Each spray head of a crop drone hangs from the end of a cross tube between two parallel links, and this is the front one. The head is set by hand, and must give way sideways if it catches on a branch.
- M3 pivots at top and bottom, 65 mm apart.
- At each pivot a rubber friction washer, 16 mm in diameter, is squeezed against the link's inner face. It needs even pressure over its whole area.
- Friction to hold: about 1.2 N m per pivot, shared with the rear link.
- Head: 25 N downward in a hard landing.
- The link swings up to 40° from plumb. The tube's fitting comes within 19.7 mm of the upper pivot, above it, and the head's housing comes within 13 mm of the lower one.
- Spray, mud and knocks.

The yearly need is 1,000.

Even pressure on the rubber asks for a flat, stiff face, so this is a plain plate: 1.9 mm 6061-T6, cut by laser, tumbled and anodised. Strength isn't the issue, since 25 N on the 33 mm² beside the lower hole is below 1 MPa.

The outline tapers from 29 mm at the top to 20 mm at the foot. It covers the 16 mm washers fully at both pivots.

The ends are rounded because the link swings close to its neighbours. At the top a 12.5 mm corner radius keeps every point within 18.2 mm of the pivot, so it passes under the tube's fitting with 1.5 mm to spare. Square corners would reach 23 mm and strike it. At the foot a 6 mm radius keeps the edge within 11.9 mm of the lower pivot, clear of the housing.

The two pivot holes are 3.4 mm.

The model, in CadQuery:

```python
"""Front hanger."""

import cadquery as cq

THICK = 1.9
M3_HOLE = 3.4
HANGER_L, HANGER_TOP_W, HANGER_TOP, HANGER_FOOT_W, HANGER_FOOT = 65, 28, 18, 20, 10


def hanger_outline():
    """Flat, with the upper pivot at the origin and the lower one on -y."""
    top, foot = HANGER_TOP_W / 2 + 0.5, HANGER_FOOT_W / 2
    return (
        cq.Sketch()
        .polygon([
            (-foot, -HANGER_L - HANGER_FOOT),
            (foot, -HANGER_L - HANGER_FOOT),
            (top, HANGER_TOP),
            (-top, HANGER_TOP),
            (-foot, -HANGER_L - HANGER_FOOT),
        ])
        .vertices(">Y")
        .fillet(top - 2)
        .reset()
        .vertices("<Y")
        .fillet(6)
        .reset()
        .push([(0, 0), (0, -HANGER_L)])
        .circle(M3_HOLE / 2, mode="s")
        .reset()
    )


result = cq.Workplane("XY").placeSketch(hanger_outline()).extrude(THICK)
```
